This part carries an ultra-high-vacuum line through 45° between two flange inserts of 304L, with at least 65 mm of clear bore and a mass of at most 0.6 kg. Measured from the crossing of the two port axes, each end butts on a square shoulder at 93 mm, inside a 76.6 mm socket that opens at 87.5 mm through a 15° lead-in; the insert's bore beyond the shoulder is 74.6 mm, and the joint must be gas-tight with no crevice on the vacuum side. A loose ring with a 78 mm bore passes over each end and works on straight tube from 87.5 down to 79 mm. The atmosphere presses from outside, with a factor of 4 wanted against collapse, and the line is baked at 450 °C. 400 are needed a year.

The sockets and the ring's bore point to 3 in tube, 76.2 mm outside. I choose 304L to match the inserts and weld well, in the stock wall of 1.6 mm. That gives a 73.0 mm bore and 0.53 kg; a 3 mm wall would weigh 0.97 kg.

The tube is bent over a mandrel to one radius of 190.5 mm. The bend then starts 78.9 mm from the crossing, so the ring has its straight run; three diameters would start it at 94.7 mm, beyond the tube's end. Thinned to about 1.33 mm at the outside of the bend, the wall still collapses only near 24 bar.

Bending leaves the ends slightly oval, so each 14.1 mm straight end is sized to pass a 76.5 mm ring gauge, 0.1 mm under the socket. The ends are cut square to sit on the shoulders. Half the wall, 0.8 mm, stands inside the insert's bore as a corner to fuse from the vacuum side. A 0.2 mm outside chamfer eases entry.

The model, in build123d:

```python
"""Tube. Mandrel-bent tube whose short straight ends are sized round; origin where the port axes cross."""

from build123d import *

TUBE_D = 76.2
WALL = 1.6
ANGLE = 45
BEND_R = 2.5 * TUBE_D
REACH = 99.5  # from the crossing of the port axes to the front face of each flange, beyond the tube's end
SHOULDER_DEPTH = 6.5  # from that face back to the tube's end and weld seam; its bead is left undrawn
EDGE_BREAK = 0.2
TUBE_BORE = TUBE_D - 2 * WALL
LEG = REACH - SHOULDER_DEPTH
LEFT_AXIS = Vector(-1, 0, 0).rotate(Axis.Z, ANGLE / 2)
RIGHT_AXIS = Vector(1, 0, 0).rotate(Axis.Z, -ANGLE / 2)

with BuildPart() as tube:
    with BuildLine() as path:
        FilletPolyline(LEFT_AXIS * LEG, (0, 0, 0), RIGHT_AXIS * LEG, radius=BEND_R)
    with BuildSketch(Plane(LEFT_AXIS * LEG, x_dir=(0, 0, -1), z_dir=LEFT_AXIS)):
        Circle(TUBE_D / 2)
        Circle(TUBE_BORE / 2, mode=Mode.SUBTRACT)
    sweep(path=path.wire())
    chamfer([end.outer_wire().edge() for end in tube.faces().filter_by(GeomType.PLANE)], EDGE_BREAK)

result = tube.part
```
